- Couples light between laser and photodiode dies on a circuit board and a fibre ferrule lying along the board.
- Datum: board surface z=0; ferrule face x=0, x away from the ferrule; centre y=0.
- Dies: 0.2 high at x 2.4, shining or looking straight up; four lanes on each side at |y| 0.625, 0.875, 1.125 and 1.375. Driver and receiver chips 0.25 high reach x 5, |y| 2.3, with bond wires.
- Ferrule: 6.4×2.5, 4 long, with a 7×3 flange on its last 2 mm; fibre axis z 1.9; two 0.7 guide holes 4.6 apart. It must be held against x=0 without glue on its face.
- Room: |y| 4.8, z 4.4.
- Light at 850 nm; surroundings up to 85 °C.
- 100,000 a year.

Light has to turn from vertical to horizontal within a few millimetres. I mould one clear polycarbonate block with a 45° face above the dies. At an index of about 1.57 total reflection starts at 39.6°, so the face needs no coating.

Lenslets 0.24 mm across fit the 0.25 mm pitch. Those over the dies have a radius of 0.23 mm and a focal length of 0.4 mm. Those toward the fibres have 0.34 mm and 0.6 mm, and sit in a pocket 0.6 mm deep so that the fibres lie near their focus. A 0.6 mm cavity clears dies and wires.

Two moulded pins, 0.7 mm thick and 1.4 mm long, locate the ferrule. Hooks snap behind its flange, and their slanted barbs draw it onto the face. They open 0.3 mm, about 3% strain, which polycarbonate takes once but not often.

CAD program (OpenSCAD, mm):

```openscad
// Lens block. z = 0 on the board, x = -24 at the ferrule's face (the brief's x = 0). Light goes up through a lenslet, turns at the 45 degree face and leaves through a second one.

$fn = 96;
eps = 0.01;

DRAFT = 1;
CORNER = 0.5;
MT_SHORT = 4;
MT_FLANGE = [2, 7, 3];
PIN_D = 0.7;
PIN_PITCH = 4.6;
PIN_CHAMFER = 0.12;
FIBRE_PITCH = 0.25;
LENS_FRONT = -24;
LENS_L = 7.2;
LENS_HALF = 4.65;
LENS_H = 3.3;
LENS_AXIS = 1.9;
LENS_ROOM = 0.6;
LENS_WALL = 1.1;
LENS_GAP = 0.6;
// two hooks hold the short ferrule on the lens block
CLIP_IN = MT_FLANGE[1] / 2 + 0.05;
CLIP_BARB = 0.35;
CLIP_NOSE = 1.1;
CLIP_LOW = 0.5;
// focal lengths 0.4 and 0.6
LENSLET_D = 0.24;
DIE_LENS_R = 0.23;
FIBRE_LENS_R = 0.34;
MIRROR = LENS_FRONT + 2.4;
LENS_PIN = 1.4;
LANES = [for (k = [0:3]) (k + 2.5) * FIBRE_PITCH];  // fibres 1 to 4, and mirrored 9 to 12

rear = LENS_FRONT + LENS_L;
roof = LENS_ROOM + LENS_WALL;
lean = tan(DRAFT);
lanes = [for (y = LANES, side = [-1, 1]) side * y];
back = LENS_FRONT - MT_SHORT;

module lens() {
    rotate([90, 0, 0])
        linear_extrude(2 * LENS_HALF, center = true)
            polygon([
                [LENS_FRONT, 0], [rear, 0], [rear - roof * lean, roof], [MIRROR + LENS_AXIS - roof, roof],
                [MIRROR + LENS_AXIS - LENS_H, LENS_H], [LENS_FRONT, LENS_H],
            ]);
}

// Hooks, whose slanted barbs draw the ferrule onto the front face
module hook() {
    translate([0, 0, CLIP_LOW])
        linear_extrude(LENS_H)  // drafted() trims the top
            polygon([
                [LENS_FRONT, CLIP_IN - 0.3], [LENS_FRONT + eps, CLIP_IN - 0.3], [LENS_FRONT + eps, LENS_HALF],
                [back - CLIP_NOSE, LENS_HALF], [back - CLIP_NOSE, CLIP_IN + 0.15],
                [back - 0.3, CLIP_IN - CLIP_BARB], [back - 0.1, CLIP_IN - CLIP_BARB],
                [back + 0.05, CLIP_IN], [LENS_FRONT - 0.3, CLIP_IN],
            ]);
}

module drafted() {
    translate([back - CLIP_NOSE, 0, 0])
        rotate([90, 0, 90])
            linear_extrude(CLIP_NOSE - back)
                polygon([
                    [-LENS_HALF, 0], [LENS_HALF, 0],
                    [LENS_HALF - LENS_H * lean, LENS_H], [-LENS_HALF + LENS_H * lean, LENS_H],
                ]);
}

// room for the dies and their bond wires
module room() {
    translate([MIRROR - 1.1, -(LENS_HALF - LENS_WALL), -eps])
        linear_extrude(LENS_ROOM + eps)
            offset(r = CORNER) offset(delta = -CORNER)
                square([rear - LENS_WALL - (MIRROR - 1.1), 2 * (LENS_HALF - LENS_WALL)]);
}

module gap() {
    translate([LENS_FRONT - eps, -3.4 / 2, LENS_AXIS - 0.8 / 2])
        cube([LENS_GAP + eps, 3.4, 0.8]);
}

// Spherical cap that bulges down from z = 0
module lenslet(r) {
    sunk = sqrt(pow(r, 2) - pow(LENSLET_D / 2, 2));
    rotate_extrude()
        intersection() {
            translate([0, sunk]) circle(r);
            translate([0, -r]) square([LENSLET_D / 2, r + eps]);
        }
}

// MT guide pin, along z from its root
module pin() {
    translate([0, 0, -eps])
        hull() {
            cylinder(d = PIN_D, h = LENS_PIN - PIN_CHAMFER + eps);
            cylinder(d = PIN_D - 2 * PIN_CHAMFER, h = LENS_PIN + eps);
        }
}

union() {
    difference() {
        intersection() {
            union() {
                lens();
                hook();
                mirror([0, 1, 0]) hook();
            }
            drafted();
        }
        room();
        gap();
    }

    for (y = lanes) {
        translate([MIRROR, y, LENS_ROOM])
            lenslet(DIE_LENS_R);
        translate([LENS_FRONT + LENS_GAP, y, LENS_AXIS])
            rotate([0, 90, 0]) lenslet(FIBRE_LENS_R);
    }

    for (side = [-1, 1])
        translate([LENS_FRONT, side * PIN_PITCH / 2, LENS_AXIS])
            rotate([0, -90, 0]) pin();
}
```
